The last gear of a small robot's drive turns the shaft of one track. Sizes are along that shaft, from the gearbox's middle plane (y).

- Driving pinion: 12 teeth, module 0.5, 20°, shift 0.3, axis 13.5 mm ahead, teeth from y = 10 to 15.3. Ratio 3.5.
- The pinion is in one piece with a 42-tooth wheel, 21.7 mm over its tips, from y = 7.8 to 10. That wheel comes within 2.65 mm of this gear's axis.
- Torque up to 30 mN·m, both ways, at up to 211 rpm.
- It passes the torque to a brass hub, a 9 mm hexagon from y = 11.9 to 17.9, which is fixed on the shaft. The hub's M3 set screw, at y = 15.5, must stay within reach.
- The shaft is a hexagon, 3 mm over its corners.
- Toward the middle, only an eyelet's flange at y = 5.4 can locate the gear.
- A screw boss, 8.5 mm below the shaft, reaches y = 10.
- The deck is 11.5 mm above the shaft.
- Two a robot, 6,000 a year.

Torque enters at the teeth and leaves through a hexagon, so the gear is a rim, a web and a socket, moulded in acetal. The ratio asks for 42 teeth. With a shift of -0.3 they run at the 13.5 mm centres, and their tips stay 0.65 mm under the deck.

The teeth are 2.2 mm wide and start at y = 10.9, clear of the screw boss and of the pinion's wheel. The load on them is 30 / 10.5 = 2.9 N.

The socket is 9.1 mm across flats and takes 1.9 mm of the hub. It ends at y = 13.8, just before the set screw's hole at 14. Its outside diameter of 12.6 mm leaves about 1 mm of wall at the hexagon's corners.

A slim sleeve, 4.8 mm in diameter, runs inward past the screw boss and the pinion's wheel to y = 5.5 and stops 0.1 mm from the eyelet's flange. It clears the wheel's tips by only 0.25 mm, so it can't be made thicker. With the hub on the other side, the gear cannot wander. Its round 3.1 mm bore only guides the shaft. The web is 1.3 mm thick, close to the rim's wall, so that it cools evenly.

CAD program (FreeCAD, mm):

```python
"""Final gear, drawn about z, which is y in the brief: the distance from the gearbox's middle plane."""

import math
import FreeCAD as App
import Part
from FreeCAD import Vector

DRAFT = 0.6
LEAD_IN = 0.3
MODULE, PRESSURE_ANGLE, BACKLASH = 0.5, 20, 0.1
WHEEL_TEETH = 42
PINION_SHIFT = 0.3
FACE_W, WEB_T, WHEEL_RIM_R = 2.2, 1.3, 8.5
SLEEVE_D = 4.8
FINAL_SLEEVE_Y, FINAL_Y, SOCKET_END_Y, SOCKET_D = 5.5, 10.9, 13.8, 12.6
HUB_Y = 11.9
HUB_AF = 9
HUB_L = 6
EYELET_BORE = 3.1


def polar(radius, degrees, z):
    return Vector(radius * math.cos(math.radians(degrees)), radius * math.sin(math.radians(degrees)), z)


def cylinder(radius, start, end):
    return Part.makeCylinder(radius, end - start, Vector(0, 0, start))


def hexagon(z, across_flats):
    radius = across_flats / 2 / math.cos(math.radians(30))
    return Part.Face(Part.makePolygon([polar(radius, 60 * (k % 6), z) for k in range(7)]))


def involute(angle):
    return math.tan(angle) - angle


def tooth_half_angle(teeth, shift, radius):
    """Half the angle that a tooth fills at that radius, without backlash."""
    alpha = math.radians(PRESSURE_ANGLE)
    base = MODULE * teeth / 2 * math.cos(alpha)
    return (math.pi / 2 + 2 * shift * math.tan(alpha)) / teeth + involute(alpha) - involute(math.acos(min(base / radius, 1)))


def gear_outline(z, teeth, shift, turn=0, addendum=1, dedendum=1.25):
    """Involute teeth; the first stands on x, turned by that share of a pitch."""
    pitch = MODULE * teeth / 2
    root, tip = pitch + MODULE * (shift - dedendum), pitch + MODULE * (shift + addendum)
    flank = [(r, math.degrees(tooth_half_angle(teeth, shift, r) - BACKLASH / 4 / pitch)) for r in (root, (root + tip) / 2, tip)]
    step = 360 / teeth
    edges = []
    for k in range(teeth):
        middle = (k + turn) * step
        rising = [polar(r, middle - half, z) for r, half in flank]
        falling = [polar(r, middle + half, z) for r, half in reversed(flank)]
        edges += [
            Part.Arc(*rising).toShape(),
            Part.LineSegment(rising[-1], falling[0]).toShape(),
            Part.Arc(*falling).toShape(),
            Part.LineSegment(falling[-1], polar(root, middle + step - flank[0][1], z)).toShape(),
        ]
    return Part.Face(Part.Wire(edges))


def bore_tool(d, start, end):
    """A bore with a lead-in at each end, revolved from a half section."""
    r = d / 2
    corners = [(0, start), (r + LEAD_IN, start), (r, start + LEAD_IN), (r, end - LEAD_IN), (r + LEAD_IN, end), (0, end), (0, start)]
    section = Part.Face(Part.makePolygon([Vector(x, 0, z) for x, z in corners]))
    return section.revolve(Vector(0, 0, 0), Vector(0, 0, 1), 360)


gear = gear_outline(FINAL_Y, WHEEL_TEETH, -PINION_SHIFT, turn=0.5).extrude(Vector(0, 0, FACE_W))
gear = gear.cut(cylinder(WHEEL_RIM_R, FINAL_Y + WEB_T, SOCKET_END_Y))
socket = cylinder(SOCKET_D / 2, FINAL_Y + WEB_T, SOCKET_END_Y)
sleeve_l = FINAL_Y - FINAL_SLEEVE_Y
sleeve_end_r = SLEEVE_D / 2 - sleeve_l * math.tan(math.radians(DRAFT))
sleeve = Part.makeCone(sleeve_end_r, SLEEVE_D / 2, sleeve_l, Vector(0, 0, FINAL_SLEEVE_Y))
gear = gear.fuse(socket).fuse(sleeve).removeSplitter()
gear = gear.cut(hexagon(HUB_Y, HUB_AF + 0.1).extrude(Vector(0, 0, HUB_L)))  # takes the brass hub
gear = gear.cut(bore_tool(EYELET_BORE, FINAL_SLEEVE_Y, HUB_Y))

result = gear.removeSplitter()
Part.show(result)
```
